Rear end shield of a servo motor, 3,000 a year, splash-proof, to 100 °C. Datum: its joint with the motor body, on the axis; z rearward, y up.

- Body: 100 mm across, bore 86; M4 threads at (±41.5, ±22). The stator ends at z = −12; its winding, 75 mm across, reaches z = 17.
- Bearing 35 × 11 from z = 9, about 100 N radial. It must slide, pushed by a spring washer 1.7 mm high behind it.
- Resolver: rim 55 × 6 from z = 27, turned to adjust, held by three M4 screws on a 62 mm circle.
- Flat cover at z = 67.5, M3 screws at (±24, ±44.5).
- Terminal box on a flat at y = 49: M4 at x = ±23, z = 11 and 53.5; earth M4 at x = 23, z = 30.5; M3 at x = 2.05 and −12.45, z = 11. Leads rise at z = 45.
- Keep 9 mm clear round M8 screws at (±40.7, ±40.7).

Chambers on both sides of a bearing wall call for a casting. A356 in a gravity die suits 3,000 a year: two side halves shape the outside, and a core from each end forms the rooms.

The spigot is 11.5 mm long, so it stops 0.5 mm short of the stator and keeps it from wandering. Bearing and resolver seats are turned true to it. The bearing's is 35.02 mm, loose enough to slide, with a lip at z = 21.7 for the washer. The wall behind the winding is 4 mm thick and starts at z = 21. An arc-shaped window above the bearing, nearly 8 mm wide, lets the leads through, and a 38 × 14 mm slot in the roof takes them up.

Outer walls are 3 to 4 mm at the rear opening and 5 mm in the coves, with ribs where cover and box screws need thread. The body screws sit in wells with seats at z = 10. Pads 0.5 mm high set the cover's gap. The corners follow coves of R11 for the mounting screws.

The part in CadQuery (millimetres):

```python
"""Rear housing. z = 0 is its joint with the body.

Names that end in _AT count from the motor's mounting face, 187 mm further forward.
Places of the box's screws, earth, terminal board and lead slot lie in the box's flat: x rearward from BOX_AT, y across.
"""

import math
import cadquery as cq

SIZE = 100  # across the flats of flange, body and rear housing
STOCK = 1  # on cast faces that are machined
BREAK = 0.5  # lead-in of bores, spigots and shoulders
DRAFT, CORE_DRAFT, CAST_R = 1, 2, 1.5
CLEAR = {2.5: 2.9, 3: 3.4, 4: 4.5}  # screw: its clearance hole
PITCH = {2.5: 0.45, 3: 0.5, 4: 0.7, 6: 1}
FLANGE_T = 17
REAR_SPIGOT_L = 11.5
SPIGOT_PLAY = 0.02
O_GROOVE_W = 2
O_GROOVE_DEPTH = 1.2
O_GROOVE_FROM = 2
BODY_L = 170
COVE_R = 11
REAR_SEAT_D = 86
HOUSING_AT = FLANGE_T + BODY_L
HOUSING_L, HOUSING_ARM, HOUSING_EDGE_R = 67, 61, 1.2
HOUSING_WALL, MOUTH_R, PAD_H = 3, 3.2, 49  # the milled pad of the terminal box counts from the axis
CHAMBER_D, WALL_FROM, WALL_TO = 80.6, 21, 25  # winding chamber and bearing wall, from the housing's joint
REAR_BEARING = (15, 35, 11, 21.4)  # 6202-2Z
REAR_BEARING_AT, REAR_BEARING_PLAY = 196, 0.02  # it slides as the frame grows warm
REAR_BOSS_D, REAR_LIP_D = 43, 28
WAVE_WASHER = (29, 34.6, 0.4, 1.7)  # inside, outside, strip, working height (3 free)
WASHER_SEAT = REAR_BEARING_AT - HOUSING_AT + REAR_BEARING[2] + WAVE_WASHER[3]
REAR_SCREW = 4
REAR_SCREW_XY = (41.5, 22)
REAR_SCREW_SEAT = 10
WELL_D, WELL_CORED_D = 7.5, 6
WINDOW_R, WINDOW_W, WINDOW_SPAN = 33.5, 8.5, 66  # the way through the bearing wall for the leads with their lugs and socket
COVER_PAD_D, COVER_PAD_H = 6, 0.5  # left standing on the housing's rear face: they locate the gasket and set its squeeze
COVER_SCREW = 3
COVER_SCREW_XY = (24, 44.5)
COVER_TAP_DEPTH = 8
RIB_XY = (19, 40)  # inner corner of the ribs that take the screws of cover and box
RESOLVER_AT = 214
RESOLVER_RIM_D = 55
RESOLVER_SEAT_D, RESOLVER_SEAT_DEPTH, RESOLVER_LEDGE_D, RESOLVER_PLAY = 62, 4, 50, 0.04
CLAMPS, CLAMP_TURN, CLAMP_PCD, CLAMP_BOSS_D = 3, 30, 62, 9
CLAMP_SCREW = 4
BOX_AT = 220.5
BOX_SCREW = 4
BOX_SCREW_X = (-22.5, 20)
BOX_SCREW_Y = 23
PAD_TAP_DEPTH = 7.5
LEAD_SLOT_X, LEAD_SLOT_L, LEAD_SLOT_W, LEAD_SLOT_DEPTH = 11.5, 38, 14, 5.5  # in the housing's roof
EARTH_XY = (-3, 23)
BOARD_XY = (-12, -5.2)
STUD_PITCH = 14.5
BOARD_SCREW = 3
BOARD_TAP_DEPTH = 6.5


def corners(x, y):
    return [(x, y), (-x, y), (-x, -y), (x, -y)]


def polar(r, angle):
    return r * math.cos(math.radians(angle)), r * math.sin(math.radians(angle))


def lean(length, angle):
    return length * math.tan(math.radians(angle))


REAR_SCREWS = corners(*REAR_SCREW_XY)
COVER_SCREWS = corners(*COVER_SCREW_XY)
CLAMP_SCREWS = [polar(CLAMP_PCD / 2, CLAMP_TURN + k * 360 / CLAMPS) for k in range(CLAMPS)]
BOX_SCREWS = [(x, side * BOX_SCREW_Y) for x in BOX_SCREW_X for side in (-1, 1)]
BOARD_EARS = [(BOX_SCREW_X[0] - BOARD_XY[0], side * STUD_PITCH / 2) for side in (-1, 1)]
BOARD_SCREWS = [(BOARD_XY[0] + x, BOARD_XY[1] + y) for x, y in BOARD_EARS]


def level(z):
    return cq.Workplane("XY", origin=(0, 0, z))


def rounded(workplane, points):
    """A closed outline through (x, y) or (x, y, corner radius)."""
    spots, bends = [cq.Vector(*p[:2]) for p in points], []
    for k, (spot, point) in enumerate(zip(spots, points)):
        if len(point) < 3:
            bends.append((spot,))
            continue
        radius = point[2]
        back, on = (spots[k - 1] - spot).normalized(), (spots[(k + 1) % len(spots)] - spot).normalized()
        half = back.getAngle(on) / 2
        reach, rise = radius / math.tan(half), radius / math.sin(half) - radius
        bends.append((spot + back * reach, spot + (back + on).normalized() * rise, spot + on * reach))
    outline = workplane.moveTo(bends[-1][-1].x, bends[-1][-1].y)
    for start, *arc in bends:
        outline = outline.lineTo(start.x, start.y)
        if arc:
            outline = outline.threePointArc(*arc)
    return outline.close()


def turned(points):
    """The solid that an outline of (radius, z) or (radius, z, corner radius) sweeps about z."""
    return rounded(cq.Workplane("XZ"), points).revolve(360, (0, 0, 0), (0, 1, 0))


def tapped(size, depth):
    """The room of a blind hole from z = 0 downward: drill with its point, thread at its major diameter."""
    r, drill_depth = (size - PITCH[size]) / 2, depth + 2 * PITCH[size]
    return turned([(0, 0), (size / 2, 0), (size / 2, -depth), (r, -depth), (r, -drill_depth), (0, -drill_depth - lean(r, 20))])


def spigot_outline(seat_d, face, length, way):
    """(radius, z) from a joint face along its spigot, which points that way: O-ring groove and lead-in."""
    r, floor = (seat_d - SPIGOT_PLAY) / 2, seat_d / 2 - O_GROOVE_DEPTH
    steps = [(r, 0), (r, O_GROOVE_FROM), (floor, O_GROOVE_FROM), (floor, O_GROOVE_FROM + O_GROOVE_W), (r, O_GROOVE_FROM + O_GROOVE_W), (r, length - BREAK), (r - BREAK, length)]
    return [(radius, face + way * z) for radius, z in steps]


def housing_outline():
    """The rear housing's section as cast. Its die opens sideways, so the sides are straight and flush with the body, and roof, underside and flats have the draft."""
    half, arm, slope = SIZE / 2, HOUSING_ARM / 2, lean(HOUSING_ARM / 2, DRAFT)
    upper = [(half, arm - lean(half - arm, DRAFT) / 2, HOUSING_EDGE_R), (arm, arm + lean(half - arm, DRAFT) / 2, COVE_R), (arm, half, HOUSING_EDGE_R)]
    lower = [(arm, slope - half, HOUSING_EDGE_R), *[(x, -y, r) for x, y, r in upper[1::-1]]]
    side = [*lower, *upper]
    return [(0, -half), *side, (0, half + slope), *[(-x, y, r) for x, y, r in side[::-1]]]


def housing_mouth():
    """The opening at the rear: a wall of 3 to 4 mm, 5 in the coves, with a rib for each cover screw."""
    x, y = RIB_XY
    wall, arm, roof = SIZE / 2 - HOUSING_WALL, HOUSING_ARM / 2 - HOUSING_WALL, PAD_H - HOUSING_WALL
    quarter = [(wall, arm, MOUTH_R), (arm, arm, COVE_R - 2), (arm, y, MOUTH_R), (x, y, 2), (x, roof, MOUTH_R)]
    half = quarter + [(-u, v, r) for u, v, r in quarter[::-1]]
    return half + [(-u, -v, r) for u, v, r in half]


def housing_casting():
    back, tip = HOUSING_L + COVER_PAD_H + STOCK, -REAR_SPIGOT_L - STOCK
    boss_end, bore_r = REAR_BEARING_AT - HOUSING_AT - 1 - STOCK, REAR_BEARING[1] / 2 - STOCK
    ledge, lip_r, lip_from = RESOLVER_AT - HOUSING_AT, REAR_LIP_D / 2 - STOCK - BREAK, WASHER_SEAT - STOCK
    top = ledge + RESOLVER_SEAT_DEPTH + STOCK

    casting = rounded(level(-STOCK), housing_outline()).extrude(back + STOCK)
    casting = casting.cut(rounded(level(back), housing_mouth()).extrude(WALL_TO - back, taper=CORE_DRAFT))
    casting = casting.union(level(-STOCK).circle(REAR_SEAT_D / 2 + STOCK).extrude(-REAR_SPIGOT_L))

    seat = (  # the resolver's seat, with a boss for each clamp
        cq.Sketch()
        .circle(RESOLVER_SEAT_D / 2)
        .push(CLAMP_SCREWS)
        .circle(CLAMP_BOSS_D / 2)
        .reset()
        .clean()
        .vertices()
        .filter(lambda v: abs(v.Center().y) > 1 and abs(math.hypot(v.Center().x, v.Center().y) - RESOLVER_SEAT_D / 2) < 0.01)
        .fillet(2)
        .reset()
    )
    casting = casting.union(level(WALL_TO).placeSketch(seat).extrude(top - WALL_TO, taper=CORE_DRAFT))
    casting = casting.edges().filter(lambda e: abs(e.Center().z - WALL_TO) < 0.01).fillet(CAST_R)

    wells = (  # wells for the screws' heads
        level(WALL_TO + CAST_R)
        .pushPoints(REAR_SCREWS)
        .circle(WELL_CORED_D / 2)
        .extrude(REAR_SCREW_SEAT + STOCK - WALL_TO - CAST_R, taper=CORE_DRAFT)
    )
    casting = casting.cut(wells)
    casting = casting.cut(turned([  # the winding's chamber round the bearing boss, the bearing's bore and the resolver's
        (0, tip), (CHAMBER_D / 2, tip), (CHAMBER_D / 2 - lean(WALL_FROM - tip, CORE_DRAFT), WALL_FROM, CAST_R), (REAR_BOSS_D / 2 + lean(WALL_FROM - boss_end, CORE_DRAFT), WALL_FROM, CAST_R),
        (REAR_BOSS_D / 2, boss_end), (bore_r, boss_end), (bore_r - lean(lip_from - boss_end, CORE_DRAFT), lip_from, CAST_R), (lip_r - lean(WALL_TO - lip_from, CORE_DRAFT), lip_from),
        (lip_r, WALL_TO), (RESOLVER_LEDGE_D / 2, WALL_TO, CAST_R), (RESOLVER_LEDGE_D / 2 + lean(top - WALL_TO, CORE_DRAFT), top), (0, top)]))

    inner, outer = WINDOW_R - WINDOW_W / 2, WINDOW_R + WINDOW_W / 2
    start, end = 90 - WINDOW_SPAN / 2, 90 + WINDOW_SPAN / 2
    window = (
        level(top)
        .moveTo(*polar(outer, start))
        .threePointArc((0, outer), polar(outer, end))
        .tangentArcPoint(polar(inner, end), relative=False)
        .threePointArc((0, inner), polar(inner, start))
        .tangentArcPoint(polar(outer, start), relative=False)
        .close()
        .extrude(WALL_FROM - top - STOCK, taper=CORE_DRAFT)
    )
    return casting.cut(window)


def housing_bore():
    """(radius, z) from front to rear: the boss's face, the bearing's seat, the wave washer's lip, the resolver's seat and its face."""
    boss_end, bore_r = REAR_BEARING_AT - HOUSING_AT - 1, (REAR_BEARING[1] + REAR_BEARING_PLAY) / 2
    ledge = RESOLVER_AT - HOUSING_AT
    top, rim_r, reach = ledge + RESOLVER_SEAT_DEPTH, (RESOLVER_RIM_D + RESOLVER_PLAY) / 2, (CLAMP_PCD + CLAMP_BOSS_D) / 2 + STOCK
    return [(reach, boss_end), (bore_r + BREAK, boss_end), (bore_r, boss_end + BREAK), (bore_r, WASHER_SEAT), (REAR_LIP_D / 2, WASHER_SEAT), (REAR_LIP_D / 2, ledge),
            (rim_r, ledge), (rim_r, top - BREAK), (rim_r + BREAK, top), (reach, top)]


reach, top = housing_bore()[-1]
machined = turned([(SIZE, HOUSING_L), (SIZE, 0), *spigot_outline(REAR_SEAT_D, 0, REAR_SPIGOT_L, -1), (reach, -REAR_SPIGOT_L), *housing_bore(), (reach, HOUSING_L)])
pad = cq.Plane(origin=(0, PAD_H, BOX_AT - HOUSING_AT), xDir=(0, 0, 1), normal=(0, 1, 0))

housing = (
    housing_casting()
    .intersect(machined)
    .union(level(HOUSING_L).pushPoints(COVER_SCREWS).circle(COVER_PAD_D / 2).extrude(COVER_PAD_H))
    .cut(level(REAR_SCREW_SEAT).pushPoints(REAR_SCREWS).circle(WELL_D / 2).extrude(WALL_TO + CAST_R - REAR_SCREW_SEAT))
    .cut(level(0).pushPoints(REAR_SCREWS).circle(CLEAR[REAR_SCREW] / 2).extrude(WALL_TO))
    .cut(level(top).pushPoints(CLAMP_SCREWS).circle(CLAMP_SCREW / 2).extrude(WALL_FROM - 1 - top))
    .cut(level(HOUSING_L + COVER_PAD_H).pushPoints(COVER_SCREWS).eachpoint(tapped(COVER_SCREW, COVER_TAP_DEPTH).val(), True))
)
housing = (
    housing
    .cut(cq.Workplane(pad).rect(2 * SIZE, 2 * SIZE).extrude(SIZE))
    .cut(cq.Workplane(pad).pushPoints([(LEAD_SLOT_X, 0)]).slot2D(LEAD_SLOT_L, LEAD_SLOT_W, 90).extrude(-LEAD_SLOT_DEPTH))
    .cut(cq.Workplane(pad).pushPoints(BOX_SCREWS[:2]).eachpoint(tapped(BOX_SCREW, PAD_TAP_DEPTH).val(), True))
    .cut(cq.Workplane(pad).pushPoints([*BOX_SCREWS[2:], EARTH_XY]).circle(BOX_SCREW / 2).extrude(RIB_XY[1] - 2 - PAD_H))
    .cut(cq.Workplane(pad).pushPoints(BOARD_SCREWS).eachpoint(tapped(BOARD_SCREW, BOARD_TAP_DEPTH).val(), True))
)

result = housing
```
